- A removable top for a high chair's tray, which parents take off and wash.
- Datum: the tray's middle, level with its clips, at its top edge; Y toward the child.
- Tray: sides 251 each way at the foot and 249.5 at the top. The front curves out to Y −170; the edge before the child is at Y 65, with wings to Y 140. The rim is 16.5 wide at the top (18 from the foot's outline), round a well 18 deep.
- Clips: one barb in the middle of each side, 20 wide, reaching 251.3 from the middle. Its flat underside is 22 below the top, in a notch 50 wide.
- Contents: a plate, and a mug up to 70 mm across, which should not slide.
- Food contact, hot washing.
- 40,000 a year.

It must come off easily yet stay on when a child pulls at it. A tab 40 mm wide hangs from each side, with a window that snaps over the tray's barb by about 0.9 mm. The tab is thin enough to be bent outward by hand.

The sheet is 1.8 mm thick and rests on the tray's rim. Two recesses, 14 mm deep, stay clear of the tray's 18 mm well: a wide one for the plate and a round one, 87 mm at its mouth, for the mug. Their sides slope by 15° and their floors are rounded, so food wipes out and the moulding leaves the tool readily.

PP suits food and hot water, and it bends repeatedly at the tabs. The liner is injection-moulded. Only the windows lie across the mould's opening direction, so two slides form them.

CAD program (CadQuery, mm):

```python
"""Tray liner."""

import math

import cadquery as cq

DRAFT = 0.6
TRAY_HALF = 251
TRAY_FRONT = -170
TRAY_REAR = 140
TRAY_BELLY = 65
TRAY_HEIGHT = 44
TRAY_WAIST, TRAY_WING = 58, (200, 158)  # its wings narrow, so that no finger is pinched against the legs
RIM = 18
LINER = 1.8
LINER_WELL = 14
CUP_AT = (-160, -10)
CUP_D = 90
TAB_WIDTH = 40
TAB_NOTCH = 22


def across(*right):
    """The corners of an outline that is symmetric about Y, from those on its right."""
    return *right, *((-x, y) for x, y in reversed(right))


def tray_outline(inset):
    rim = across((TRAY_HALF, TRAY_FRONT + 50), (TRAY_HALF, TRAY_WAIST), *[(x, TRAY_REAR) for x in TRAY_WING], (115, TRAY_BELLY))
    corners = (
        cq.Workplane()
        .moveTo(*rim[-1])
        .threePointArc((0, TRAY_FRONT), rim[0])
        .polyline(rim)
        .wire()
        .val()
    )
    rear = cq.selectors.BoxSelector((-TRAY_HALF - 1, TRAY_WAIST - 1, -1), (TRAY_HALF + 1, TRAY_REAR + 1, 1))
    outline = (
        cq.Sketch()
        .face(corners)
        .vertices("<Y").fillet(70)
        .reset()
        .vertices(rear).fillet(35)
        .reset()
        .wires()
        .val()
    )
    return outline.offset2D(-inset)[0]


def well_outline(z, inset):
    """The well beside the cup, with the tray's bowed front."""
    left = CUP_AT[0] + CUP_D / 2 + 14 + inset
    right = TRAY_HALF - RIM - 4 - inset
    rear = TRAY_BELLY - RIM - 6 - inset
    corner = 25 - inset
    front_corner = 70 - RIM - 4 - inset
    bow = (TRAY_HALF**2 + 50**2) / (2 * 50)
    bow_y = TRAY_FRONT + bow
    front = bow - RIM - 4 - inset

    def corner_centre(x, radius):
        return x, bow_y - math.sqrt((front - radius) ** 2 - x**2)

    def on_front(centre, radius):
        scale = front / (front - radius)
        return centre[0] * scale, bow_y + (centre[1] - bow_y) * scale

    left_centre = corner_centre(left + corner, corner)
    right_centre = corner_centre(right - front_corner, front_corner)
    return (
        cq.Workplane(origin=(0, 0, z))
        .moveTo(left, rear - corner)
        .lineTo(left, left_centre[1])
        .tangentArcPoint(on_front(left_centre, corner), relative=False)
        .tangentArcPoint(on_front(right_centre, front_corner), relative=False)
        .tangentArcPoint((right, right_centre[1]), relative=False)
        .lineTo(right, rear - corner)
        .tangentArcPoint((right - corner, rear), relative=False)
        .lineTo(left + corner, rear)
        .tangentArcPoint((left, rear - corner), relative=False)
        .close()
    )


def cup_outline(z, inset):
    return cq.Workplane(origin=(0, 0, z)).moveTo(*CUP_AT).circle(CUP_D / 2 - inset)


def sunk(outline, radius):
    """Extrudes an outline down with draft and rounds its floor."""
    return outline.extrude(-LINER_WELL, taper=15).faces("<Z").edges().fillet(radius)


liner = (
    cq.Workplane()
    .add(tray_outline(3))
    .toPending()
    .extrude(LINER)
    .union(cq.Workplane().box(2 * TRAY_HALF, TAB_WIDTH, LINER, centered=(True, True, False)))
)

for outline in (well_outline, cup_outline):
    liner = liner.union(sunk(outline(0, 0), 6))
for outline in (well_outline, cup_outline):
    liner = liner.cut(sunk(outline(LINER, 1.4), 6 - LINER))

# tabs that snap over the tray's barbs
tabs = (
    cq.Workplane(origin=(0, 0, LINER))
    .rarray(2 * TRAY_HALF + 0.8, 1, 2, 1)
    .rect(2.4, TAB_WIDTH)
    .extrude(TAB_NOTCH - TRAY_HEIGHT - 6 - LINER, taper=DRAFT)
)
# one bar cuts the windows of both tabs, below the wells
windows = cq.Workplane(origin=(0, 0, TAB_NOTCH - TRAY_HEIGHT - 0.1)).box(
    2 * TRAY_HALF + 50, TAB_WIDTH / 2 + 1, 7, centered=(True, True, False)
)

result = liner.union(tabs).cut(windows)
```
